A nose pad on a pair of spectacles must rock by about 10° each way to lie flat on the nose, and then stop. This part holds it on the end of a soft nickel silver wire arm, 1 mm thick, that is brazed along its side. From the pad's pivot screw, M1 × 0.25, the pad's flat back is 1.2 mm forward; it is 12 mm long, across the screw. The pad's metal stem is 0.6 mm thick and ends in an eye 2.2 mm across round the screw. Each pad carries half of a 45 g frame. An optician must be able to change the pad. 200,000 a year.

A small channel, open toward the pad, holds the stem between two walls with the screw across them. It is sawn from nickel silver profile, which brazes to the arm, and is then drilled and tapped.

The slot is 0.9 mm wide, so the 0.6 mm stem has 0.3 mm of play, and it reaches 1.2 mm behind the screw to clear the eye. Both walls are 0.8 mm thick. One is tapped, with about three turns of thread; the other has a 1.1 mm clearance hole.

The front edges limit the rocking. They stand 1.0 mm forward and 1.1 mm to either side of the screw, 1.49 mm from its axis, so they meet the pad's back after 11.5°.

The back wall is 0.8 mm thick too. It lengthens the side, so the arm can lie 1.2 mm behind the screw, 0.2 mm clear of the thread.

CAD program (CadQuery, mm):

```python
"""Pad box. A channel that opens toward +X, about the screw's axis Z. The wall at -Z is tapped."""

import cadquery as cq

PAD_SCREW = (1, 0.25, 1.6, 0.4)
PAD_CLEAR_D = 1.1
BOX_SLOT, BOX_T, BOX_H, BOX_BACK, BOX_FRONT = 0.9, 0.8, 2.2, 1.2, 1
BOX_W = BOX_SLOT + 2 * BOX_T

result = (
    cq.Workplane("XY")
    .box(BOX_FRONT + BOX_BACK + BOX_T, BOX_H, BOX_W, centered=(False, True, True))
    .translate((-BOX_BACK - BOX_T, 0, 0))
    .cut(cq.Workplane("XY").box(2 * BOX_BACK, BOX_H, BOX_SLOT))
    .faces(">Z")
    .workplane(origin=(0, 0, 0))
    .hole(PAD_SCREW[0])
    .faces(">Z")
    .workplane(origin=(0, 0, 0))
    .hole(PAD_CLEAR_D, BOX_T)
)
```
